- Fixed body of a 4.35 kg fan: carries stator, bearings and electronics; reacts 1.9 N·m. IP42.
- Datum: mounting face z = 0, inlet at +z, cable at +x.
- Unit's four M5 screws: 90 mm circle, 45° from x, reaching z = 12 to 14.
- Cover: inner face z = 4, bearing pads to z = 5, 1.5 mm foam gasket; four M2.5 screws at 46.7 mm radius, 53°, 127°, 233° and 307°, reaching z = 12.3.
- Cable seal through the wall at +x: ±15 mm wide at z = 4, ±10 at z = 14.
- Board: 85.4 mm across, front face z = 25.6; M3 screws at (-15, ±31) and (37, 0). Hot strip 11 × 50 mm at x = -21.5.
- Stator leads pass at x = -29 to -42.6, y = ±22.
- Bearings 28 × 8 mm at z = 36 and 79, pushed toward each other.
- Stator: 36 mm bore, z = 42 to 92, 5.92 mm tongue at +x.
- Rotating cup: 96.3 mm bore, rim z = 22.
- A 102 mm opening must pass over the body.

The housing must align two bearings and a stator, and also enclose electronics. One A380 die casting does this, with machining only where fits and threads need it.

Both bearing seats are bored in one chucking to 27.98 mm, against shoulders that face outward. The stator grips a 16 mm long band of 36.06 mm between the seats; elsewhere the tube has 0.06 mm of play, so the press fit doesn't squeeze the bearings. A 6 mm keyway sets the stator's angle.

The outside is 101.5 mm, to pass the 102 mm opening. Its front steps down to 94.8 mm inside the cup, which leaves a labyrinth 9.5 mm long; its gap is 0.79 mm at the cup's rim and widens with the casting's draft to 1.04 mm at the front.

A raised ledge stands 1.7 mm from the board and takes the heat through a soft pad. The gasket land lies at z = 5, where the cover's pads bear. The outer rim stops at z = 4.2, 0.2 mm from the cover, so the screws don't bend it. Pockets from the stator's side core out the roots of the M5 bosses.

The model, in CadQuery:

```python
"""Housing."""

from math import cos, radians, sin, tan
import cadquery as cq

HOUSING_R = 50.75
COVER_T = 4
MOUNT_R, MOUNT_ANGLES, MOUNT_DEPTH = 45, (45, 135, 225, 315), 15  # 4 x M5 (ISO 261) on a 90 circle
COVER_SCREW_R = 46.7
COVER_SCREW_ANGLES = (53, 127, 233, 307)
COVER_SCREW_DEPTH = 13.5
NOTCH_HALF = 15
NOTCH_FOOT = 10
NOTCH_Z = 14
ROOM_R, LAND_R, STEP_R, STEP_Z, FLOOR_Z, FLOOR_T = 46.5, 49.75, 47.4, 21, 28.5, 3
MOUNT_BOSS_R, COVER_BOSS_R, POCKET_R, POCKET_D, POCKET_DEPTH = 6, 4.8, 42.7, 5.6, 10
GASKET_T = 1.5
SQUEEZE = 0.5
RIM_GAP = 0.2  # the housing's rim stays clear, so the cover bears on its screw pads alone
RIM_Z, SEAL_Z = COVER_T + RIM_GAP, COVER_T + GASKET_T - SQUEEZE
TUBE_R, TUBE_END_Z, TUBE_BORE_R, TUBE_MOUTH_R, TUBE_PLAY = 18, 89, 12.5, 14.3, 0.06
KEYWAY_W = 6
KEYWAY_X = 16.5
BAND_Z, BAND_L, BAND_FIT = 51, 16, 0.06  # the stack grips a knurled band, so it doesn't pinch the bearing seats
BEARING_R = 14
BEARING_W = 8
REAR_BEARING_Z = 36
FRONT_BEARING_Z = 79
BEARING_SEAT_R, BEARING_LEAD = BEARING_R - 0.01, 1.2  # 28 N7
STACK_Z = 42
BOARD_Z = 25.6
BOARD_SCREWS = [(-15, 31), (-15, -31), (37, 0)]
PAD_X, PAD_SIZE, PAD_T, PAD_SQUEEZE = -21.5, (11, 50), 2, 0.3
WINDOW_X = -29
WINDOW_HALF = 22
WINDOW_R = 42.6


def polar(r, angle):
    return (r * cos(radians(angle)), r * sin(radians(angle)))


def outline(*corners):
    """A sketch through corners (u, v), or (u, v, radius) where they are rounded."""
    points = [c[:2] for c in corners]
    sketch = cq.Sketch().polygon(points + points[:1])
    for u, v, radius in (c for c in corners if len(c) == 3):
        nearest = cq.selectors.NearestToPointSelector((u, v, 0))
        sketch = sketch.reset().vertices(nearest).fillet(radius)
    return sketch.reset()


def turned(*corners):
    """The outline through corners (r, z), revolved about Z."""
    return cq.Workplane("XZ").placeSketch(outline(*corners)).revolve(360, (0, 0, 0), (0, 1, 0))


def cones(spots, r0, r1, z0, z1):
    """Upright cones at the spots, from radius r0 at z0 to r1 at z1."""
    cone = cq.Solid.makeCone(r0, r1, z1 - z0)
    return cq.Workplane("XY", origin=(0, 0, z0)).pushPoints(spots).eachpoint(lambda loc: cone.moved(loc), True)


MOUNT_SPOTS = [polar(MOUNT_R, a) for a in MOUNT_ANGLES]
COVER_SCREW_SPOTS = [polar(COVER_SCREW_R, a) for a in COVER_SCREW_ANGLES]


def notch_gap():
    """The grommet's notch in the housing's wall."""
    side = [(NOTCH_HALF + 0.3, -2), (NOTCH_HALF, COVER_T), (NOTCH_FOOT, NOTCH_Z, 1.5)]
    plan = outline(*side, *[(-y, *rest) for y, *rest in side[::-1]])
    return cq.Workplane("YZ").placeSketch(plan).extrude(60)


def window_plan():
    """The window in the housing's floor"""
    return (
        cq.Sketch()
        .circle(WINDOW_R)
        .push([(WINDOW_X - WINDOW_R / 2, 0)])
        .rect(WINDOW_R, 2 * WINDOW_HALF, mode="i")
        .reset()
        .vertices()
        .fillet(1.5)
        .reset()
    )


def housing_room():
    """The room for the electronics, with its window to the stator"""
    top, lean = COVER_T - 1, 0.8
    room = turned((0, top), (ROOM_R, top), (ROOM_R - 0.6, STEP_Z - 3.5), (STEP_R - 3, STEP_Z - 1.5),
                  (STEP_R - 3.4, FLOOR_Z, 0.8), (0, FLOOR_Z))
    for spots, r in ((MOUNT_SPOTS, MOUNT_BOSS_R), (COVER_SCREW_SPOTS, COVER_BOSS_R)):
        room = room.cut(cones(spots, r, r + lean, top, FLOOR_Z))
    room = room.cut(cones(BOARD_SCREWS, 3.3, 3.7, BOARD_Z, FLOOR_Z))
    ledge = (  # the transistors' cooling ledge
        cq.Workplane("XY", origin=(PAD_X, 0, BOARD_Z + PAD_T - PAD_SQUEEZE))
        .placeSketch(cq.Sketch().rect(*PAD_SIZE).vertices().fillet(2).reset())
        .extrude(FLOOR_T, taper=-8)
    )
    room = room.cut(ledge)
    rims = [e for wire in room.faces(">Z").val().innerWires() for e in wire.Edges()]
    room = room.newObject(rims).fillet(0.8)
    window = cq.Workplane("XY", origin=(0, 0, FLOOR_Z)).placeSketch(window_plan()).extrude(FLOOR_T, taper=5)
    return room.union(window)


def boss_pockets():
    """These core out the roots of the screw bosses from the stator's side"""
    foot_r = POCKET_D / 2 - POCKET_DEPTH * tan(radians(3))
    spots = [polar(POCKET_R, a) for a in MOUNT_ANGLES]
    pockets = cones(spots, foot_r, POCKET_D / 2, FLOOR_Z + FLOOR_T - POCKET_DEPTH, FLOOR_Z + FLOOR_T)
    return cq.Workplane("XY").newObject([p.fillet(1, p.faces("<Z").Edges()) for p in pockets.vals()])


front, tube, shoulder = FLOOR_Z + FLOOR_T, TUBE_R - TUBE_PLAY / 2, REAR_BEARING_Z + BEARING_W
housing = turned((0, SEAL_Z), (LAND_R, SEAL_Z), (LAND_R, RIM_Z), (HOUSING_R, RIM_Z), (HOUSING_R, STEP_Z),
                 (STEP_R, STEP_Z, 0.8), (STEP_R - 0.3, front, 0.8), (TUBE_R + 2, front, 1.5), (TUBE_R + 1.6, STACK_Z),
                 (tube, STACK_Z), (tube, TUBE_END_Z - 2), (tube - 0.5, TUBE_END_Z), (0, TUBE_END_Z))
band = cq.Workplane("XY", origin=(0, 0, BAND_Z)).circle(TUBE_R + BAND_FIT / 2).extrude(BAND_L)
bore = turned((0, FLOOR_Z), (TUBE_MOUTH_R, FLOOR_Z), (TUBE_MOUTH_R, REAR_BEARING_Z - BEARING_LEAD),
              (BEARING_SEAT_R, REAR_BEARING_Z), (BEARING_SEAT_R, shoulder), (TUBE_BORE_R, shoulder),
              (TUBE_BORE_R, FRONT_BEARING_Z), (BEARING_SEAT_R, FRONT_BEARING_Z), (BEARING_SEAT_R, TUBE_END_Z - BEARING_LEAD),
              (TUBE_MOUTH_R, TUBE_END_Z), (0, TUBE_END_Z))
keyway = (
    cq.Workplane("YZ", origin=(KEYWAY_X, 0, TUBE_END_Z))
    .slot2D(2 * (TUBE_END_Z - STACK_Z) + KEYWAY_W, KEYWAY_W, 90)
    .extrude(5)
)
housing = (
    housing.union(band)
    .cut(housing_room())
    .cut(notch_gap())
    .cut(boss_pockets())
    .cut(bore)
    .cut(keyway)
)
for spots, diameter, depth in (
    (MOUNT_SPOTS, 5, MOUNT_DEPTH),
    (MOUNT_SPOTS, 4.2, MOUNT_DEPTH + 3),
    (COVER_SCREW_SPOTS, 2.5, COVER_SCREW_DEPTH),
    (COVER_SCREW_SPOTS, 2.05, COVER_SCREW_DEPTH + 2),
    (BOARD_SCREWS, 3, TUBE_END_Z),
):
    housing = housing.cut(cq.Workplane("XY").pushPoints(spots).circle(diameter / 2).extrude(depth))

result = housing
```
